Design the window that carries the light of a green 3 mm LED out through the underside of a hanging ionizer bar, so that people below and to the side can see that power is on. Heights count from the lowest line of the bar's rounded PVC housing: a 7.3 mm hole goes up through it, with a flat seat 8.4 mm across at 0.8 mm, and the LED's dome ends on the same axis at 7.8 mm, after sliding in sideways on its board once the window is in place. An end cap 10.5 mm from the axis reaches 1.5 mm below the housing, the outside is wiped with diluted alcohol, silicones are barred, and 3,000 bars are made a year.

Light has to leave the housing and show past an end cap that hangs 1.5 mm lower. I mould the lens in milky, light-diffusing polycarbonate, which is tough enough for a part that sticks out and gets wiped. It stands 5 mm below the housing, so 3.5 mm of it shows under the cap. A clear lens would fail people to the side: the LED sits 7.8 mm up the hole, its direct light leaves within about 30° of straight down, and the head would look nearly dark from beside the bar. A matt finish fine enough to release at the head's 1° of draft would leave most of that light pointing down. Acrylic beads in the polycarbonate scatter it all ways instead, so the head glows at its side as well as its end. The order must name acrylic, because many diffusing grades hold silicone beads, and silicones are barred.

The 8 mm head meets the flat seat with a shoulder, which sets the height and stops the lens from being pushed inward. A 7.1 mm shank leaves 0.1 mm all round in the hole for glue. It ends at 6.7 mm, 1.1 mm short of the LED, so the board can slide past.

A solid plug 8 mm thick would sink as it cools. A 4.8 mm bore from the top leaves walls of 1.1 to 1.7 mm and a 1.1 mm floor, and its mouth is wider than the LED. Head and shank both taper away from the shoulder, where the mould parts, so a straight pull is enough.

CAD program (CadQuery, mm):

```python
"""Lens, of polycarbonate with acrylic diffusing beads. The LED shines into its open end and slides past it with the driver board."""

import math

import cadquery as cq

DRAFT, BORE_DRAFT, ROOT_R = 1, 0.5, 0.5  # of the mouldings
PORT_TOP = 6.7
LAMP_SEAT_Z = 0.8
LENS_D, LENS_PROUD, LENS_R = 8, 5, 0.5
LENS_SHANK, LENS_BORE, LENS_WALL = 7.1, 4.8, 1.1


def drafted(diameter, length, draft):
    """Radius at the narrow end of a drafted round."""
    return diameter / 2 - length * math.tan(math.radians(draft))


floor_z = LENS_WALL - LENS_PROUD

lens = (
    cq.Workplane("XZ")
    .polyline(
        [
            (0, -LENS_PROUD),
            (drafted(LENS_D, LENS_PROUD + LAMP_SEAT_Z, DRAFT), -LENS_PROUD),
            (LENS_D / 2, LAMP_SEAT_Z),
            (LENS_SHANK / 2, LAMP_SEAT_Z),
            (drafted(LENS_SHANK, PORT_TOP - LAMP_SEAT_Z, BORE_DRAFT), PORT_TOP),
            (LENS_BORE / 2, PORT_TOP),
            (drafted(LENS_BORE, PORT_TOP - floor_z, BORE_DRAFT), floor_z),
            (0, floor_z),
        ]
    )
    .close()
    .revolve(360, (0, 0, 0), (0, 1, 0))
)
lens = lens.edges("<Z").fillet(LENS_R)
lens = (
    lens.edges("%CIRCLE")
    .filter(lambda e: abs(e.Center().z - floor_z) < 1e-4)
    .fillet(ROOT_R)
)

result = lens
```
